- Housing of a robot's elbow, with motor and gear inside, at the end of the upper arm.
- Datum: elbow axis, z = 0 on the output bearing's seat, z toward the output, x toward the arm.
- Bearing: 120 outside, 15 high, eight M5 on 105 from 22.5°; lip seal 125 from z = 12.
- Gear ring: 110 outside, z = -25 to -39, with an 81 mm flexing cup above it. The motor unit, also 110, follows behind it; brake and encoder reach z = -102.
- Eight M5 screws hold motor and ring: on 100, at ±33.75, ±78.75, ±123.75 and ±168.75°, ending at z = -17.
- Rear cover at z = -94: spigot 114, eight M4 on 123.
- Arm flange: face at x = 78, centre y = -19, z = -47; spigot 70 x 3.5, eight M6 on 85 from 22.5°. Wires pass inside it, and a bracket needs two M4 threads at y = -37 and -25, z = -45.
- Moment at that face: 175 N m.
- Rain and mud; 30 a year.

Gear, motor and bearing have to line up, and the arm needs a flat face beside them. I mill all of it from one block of 6061, motor side first, and anodise it.

The drum is 134 mm across and 109 mm long. One 110 mm bore, 20 mm deep, takes the 14 mm gear ring and the first 6 mm of the motor unit, so the two centre on the same surface. Behind it the bore widens to 114 mm for the cover, with 10 mm walls. The bearing's 120 mm seat leaves 7 mm.

A web between z = 0 and -25 holds the screws of both bearing and gear. Its 84 mm bore clears the flexing cup.

The arm's pad is 96 mm wide, with an 11 mm fillet on its side at y = 29; the side at y = -67 runs straight off the drum. Its worst M6 screw carries 4 x 175 / (8 x 0.085) = 1.0 kN. A 30 mm port inside the flange's circle lets the wires into the motor space, beside the two bracket threads.

CAD program (CadQuery, mm):

```python
"""Elbow drum."""

from math import cos, radians, sin, sqrt
import cadquery as cq

PITCH = {3: 0.5, 4: 0.7, 5: 0.8, 6: 1, 8: 1.25, 10: 1.5, 12: 1.75}
CLEAR = {3: 3.4, 4: 4.5, 5: 5.5, 6: 6.6, 8: 9, 10: 11, 12: 12.5}  # ISO 273 clearance holes, but a closer one for M12
LEAD_IN = 0.5
ELBOW_X = 51
UPPER_X = 98
BEARING_W = 15
SEAL_W = 2.5
DRUM_WALL = 10
RING_OD, RING_RACE, RING_OUTER, RING_M = 120, 85, 105, 5
GEAR_OD, GEAR_W, GEAR_PCD, GEAR_M = 110, 14, 100, 5
GEAR_TEETH = 81.3
GEAR_REACH = 39
DRUM_D = 134
SPLINE_HOLES = 16
DRUM_BOLTS = [s * (k + 0.5) * 360 / SPLINE_HOLES for k in (1, 3, 5, 7) for s in (-1, 1)]  # angles
MOTOR_END = -94
TUBE_D = 70
TUBE_OFFSET = 19
LINK_PCD = 85
ELBOW_PAD = 78


def polar(r, angle):
    return r * cos(radians(angle)), r * sin(radians(angle))


def circle_of(pcd, count, start=0.0):
    return [polar(pcd / 2, start + 360 * k / count) for k in range(count)]


def facing(origin, normal, x_dir):
    return cq.Plane(origin, x_dir, normal)


def drilled(body, face, points, d, depth):
    """Holes into a face, whose z points out of the metal."""
    return body.cut(cq.Workplane(face).pushPoints(points).circle(d / 2).extrude(-depth))


def tapped(body, face, points, m, depth):
    """A blind thread, with the tap drill three pitches deeper."""
    body = drilled(body, face, points, m, depth)
    return drilled(body, face, points, m - PITCH[m], depth + 3 * PITCH[m])


ELBOW_FACE = facing((ELBOW_PAD, -TUBE_OFFSET, ELBOW_X - UPPER_X), (1, 0, 0), (0, 1, 0))
TRAY_FACE = facing((ELBOW_PAD - 4, -TUBE_OFFSET, ELBOW_X - UPPER_X), (1, 0, 0), (0, 1, 0))
RING_FACE = facing((0, 0, 0), (0, 0, 1), (1, 0, 0))
CAP_FACE = facing((0, 0, MOTOR_END), (0, 0, -1), (1, 0, 0))

# A drum with a flat pad for a link, blended into it.
r = DRUM_D / 2
pad_top = r - 2 * TUBE_OFFSET
corner_x = sqrt(r**2 - pad_top**2)
drum = (
    cq.Workplane("XY", origin=(0, 0, MOTOR_END))
    .moveTo(0, -r)
    .lineTo(ELBOW_PAD, -r)
    .lineTo(ELBOW_PAD, pad_top)
    .lineTo(corner_x, pad_top)
    .threePointArc((-r, 0), (0, -r))
    .close()
    .extrude(BEARING_W - MOTOR_END)
    .edges(cq.selectors.NearestToPointSelector((corner_x, pad_top, (MOTOR_END + BEARING_W) / 2)))
    .fillet(11)
)

# Motor bore, seat of the spline, room for the flexspline, and seats of the output bearing and its seal
web = GEAR_REACH - GEAR_W
motor_r = r - DRUM_WALL
spline_r = GEAR_OD / 2
spline_z = -GEAR_REACH - 6
flex_r = round(GEAR_TEETH + 3) / 2
race_r = RING_RACE / 2 + 2
ring_r = RING_OD / 2
ring_z = BEARING_W - 3
seal_r = ring_r + SEAL_W
bores = (
    cq.Workplane("XZ")
    .polyline([
        (0, MOTOR_END),
        (motor_r + LEAD_IN, MOTOR_END),
        (motor_r, MOTOR_END + LEAD_IN),
        (motor_r, spline_z),
        (spline_r + LEAD_IN, spline_z),
        (spline_r, spline_z + LEAD_IN),
        (spline_r, -web),
        (flex_r, -web),
        (flex_r, -1),
        (race_r, -1),
        (race_r, 0),
        (ring_r, 0),
        (ring_r, ring_z - LEAD_IN),
        (ring_r + LEAD_IN, ring_z),
        (seal_r, ring_z),
        (seal_r, BEARING_W),
        (0, BEARING_W),
    ])
    .close()
    .revolve(360, (0, 0), (0, 1))
)
drum = drum.cut(bores)

# Seat of the link's tube, with its lead-in
drum = drilled(drum, ELBOW_FACE, [(0, 0)], TUBE_D, 4)
drum = drum.faces(">X").edges("%CIRCLE").chamfer(LEAD_IN)

# Threads of bearing and spline
spline_bolts = [polar(GEAR_PCD / 2, a) for a in DRUM_BOLTS]
drum = tapped(drum, RING_FACE, circle_of(RING_OUTER, 8, 22.5), RING_M, RING_M + 7.5)
drum = drilled(drum, RING_FACE, spline_bolts, GEAR_M, web)
drum = drilled(drum, RING_FACE, spline_bolts, CLEAR[GEAR_M], web - 2 * GEAR_M - 3)

# Cap screws
drum = tapped(drum, CAP_FACE, circle_of(DRUM_D - 11, 8, 22.5), 4, 9)

drum = tapped(drum, ELBOW_FACE, circle_of(LINK_PCD, 8, 22.5), 6, 12)
drum = drilled(drum, ELBOW_FACE, [(10, -14)], 30, 34)  # cable port
drum = tapped(drum, TRAY_FACE, [(-18, 2), (-6, 2)], 4, 8)  # tray screws

result = drum
```
